- Job: the hollow pivot on which a robot's front frame twists 30° each way against the rear one. Datum: x along the pivot, 0 at the joint's middle.
- Rear frame: its seat is at x = -58, with a 118 mm pilot bore 2.5 mm deep and six 9 mm holes on a 142 mm circle. The seat is 162 mm across.
- Two 6014 bearings (70 x 110 x 20) start at x = -23 and x = 36, with a loose spacer between them.
- A KM14 nut (M70 x 2) and an MB14 tab washer clamp them from x = 56 on.
- An 80 x 110 x 10 lip seal runs at x = -39 to -29.
- Six cables, two of 8 mm and four of 6 mm, are drawn through with their plugs and lugs on.
- Worst bending 180 N m. Wet on the seal's outer side.
- 20 a year.

Bearings, nut and seal fix the outside; my choices are the bore, the flange and the steel.

The bore is 55 mm, wide enough to draw plugs through one after another. It leaves 5.9 mm of wall at the 66.8 mm thread relief and 3.5 mm under the tab washer's slot. Toward the frame it opens to 70 mm. The thinnest ring there, 80 over 70 mm, sees 180,000 / 20,800 = 9 MPa, so strength isn't the limit.

C45 gives a hard-wearing thread and seal land. The flange is 158 mm across and 8 mm thick, which gives the six M8 threads one diameter of engagement. A 2 mm pilot centres it.

The 80 mm land ends in a 5 mm shoulder, against which the nut clamps both inner rings. Seats and thread are turned in one chucking, so that they run true. Then the slot is milled, the flange tapped and the shaft zinc plated, with the bearing seats masked: 8 µm of zinc would add 16 µm to their diameter and spoil the k6 fit.

CAD program (CadQuery, mm):

```python
"""Waist shaft. Its z is the brief's x, from the same origin."""

import math
import cadquery as cq


def sin(degrees):
    return math.sin(math.radians(degrees))


def cos(degrees):
    return math.cos(math.radians(degrees))


BULKHEAD_X = 58
PILOT_PLAY = 0.05
TIGHT = 0.01
WAIST_FLANGE_D, WAIST_PCD, WAIST_SCREWS, WAIST_PILOT_D, WAIST_PILOT = 158, 142, 6, 118, 2
SHAFT_FLANGE_T = 8
WAIST_BORE = 55
WAIST_SHAFT_END = 71
SHAFT_HOLLOW = [(104, -57), (70, -30)]  # counterbores: diameter, end
BEARING_6014, WAIST_BEARINGS, WAIST_SEAL = (70, 110, 20), (-23, 36), (80, 110, 10)
TAB_SLOT = (9, 4, 50)
WAIST_RELIEF = (66.8, 52, 4)


def ring(pcd, count, start=0):
    return [(pcd / 2 * cos(start + 360 * k / count), pcd / 2 * sin(start + 360 * k / count)) for k in range(count)]


WAIST_HOLES = ring(WAIST_PCD, WAIST_SCREWS)


def stepped(*steps):
    """The half section of a round piece from its steps (diameter, from, to), in order round the section."""
    corners = dict.fromkeys(corner for d, a, b in steps for corner in ((d / 2, a), (d / 2, b)))
    return cq.Workplane("XZ").polyline(list(corners)).close()


def rims(part, *wanted):
    """The circular edges of the given (diameter, height)."""
    return part.edges("%CIRCLE").filter(
        lambda e: any(abs(2 * e.radius() - d) < 0.005 and abs(e.Center().z - z) < 0.005 for d, z in wanted)
    )


back, pilot_d, seat_d = -BULKHEAD_X - WAIST_PILOT, WAIST_PILOT_D - PILOT_PLAY, BEARING_6014[0] + TIGHT
(relief_d, relief, width), flange = WAIST_RELIEF, SHAFT_FLANGE_T - BULKHEAD_X
((mouth_d, mouth), (hollow_d, hollow)), (slot_w, slot_depth, slot) = SHAFT_HOLLOW, TAB_SLOT

shaft = stepped(
    (pilot_d, back, -BULKHEAD_X),
    (WAIST_FLANGE_D, -BULKHEAD_X, flange),
    (WAIST_SEAL[0], flange, WAIST_BEARINGS[0]),
    (seat_d, WAIST_BEARINGS[0], relief),
    (relief_d, relief, relief + width),
    (BEARING_6014[0], relief + width, WAIST_SHAFT_END),  # 70 k6, M70 x 2
    (WAIST_BORE, WAIST_SHAFT_END, hollow),
    (hollow_d, hollow - 6, mouth),
    (mouth_d, mouth, back),
).revolve(360, (0, 0), (0, 1))
shaft = rims(shaft, (pilot_d, back), (WAIST_FLANGE_D, flange), (WAIST_SEAL[0], WAIST_BEARINGS[0])).chamfer(0.8)
shaft = rims(
    shaft, (BEARING_6014[0], WAIST_SHAFT_END), (WAIST_BORE, WAIST_SHAFT_END), (hollow_d, mouth)
).chamfer(1.5)

# for the tab of an MB14 washer
tab_slot = (
    cq.Workplane("YZ")
    .workplane(offset=BEARING_6014[0] / 2 - slot_depth)
    .center(0, WAIST_SHAFT_END)
    .slot2D(2 * (WAIST_SHAFT_END - slot), slot_w, 90)
    .extrude(slot_depth + 1)
)
screw_holes = (
    cq.Workplane("XY", origin=(0, 0, -BULKHEAD_X))
    .pushPoints(WAIST_HOLES)
    .circle(4)  # M8
    .extrude(SHAFT_FLANGE_T)
)

result = shaft.cut(tab_slot).cut(screw_holes)
```
